In our planetary gearbox the stages are stacked without bearings between them, and each stage's planets would rub on the next carrier. A separate ring has to go in every gap, and one more before the motor's plate: four per gearbox, 8,000 a year.

The gap is 0.7 mm wide, and the stage must keep some end play. Through the middle passes a sun gear, up to 13.2 mm across its tips. Outside are the fixed ring's teeth, 42.2 mm across their tips, or up to 43.6 at the motor's end, where they are relieved; only a 12 mm gear passes there. The planets' pins are 5 or 6 mm thick, 13.5 to 13.8 mm from the axis, and only a light press keeps them from creeping out. Axial forces are small. Everything runs in grease.

Nothing fixes this ring in place, so its outline must do it. At 41 mm outside, the ring gear's teeth centre it within 0.6 mm, or 1.3 at the motor's end. With a 16 mm bore it still clears the gear in the middle by at least 0.7 mm when pushed fully to one side.

Between those two diameters it covers the whole end of every pin, so a pin that creeps meets the washer.

A thickness of 0.5 mm leaves 0.2 mm of play in the gap. Spring steel strip comes hard and flat at that size, so no heat treatment or grinding follows. At 8,000 a year a compound die is worth making: it pierces the bore and blanks the outside in one stroke. Tumbling then takes off the burr, which would otherwise scrape the planets.

The model, in CadQuery:

```python
"""Thrust washer."""

import cadquery as cq

CARRIER_D = 41
WASHER = (16, CARRIER_D, 0.5)

bore, outside, length = WASHER

washer = cq.Workplane("XY").circle(outside / 2).circle(bore / 2).extrude(length)

result = washer
```
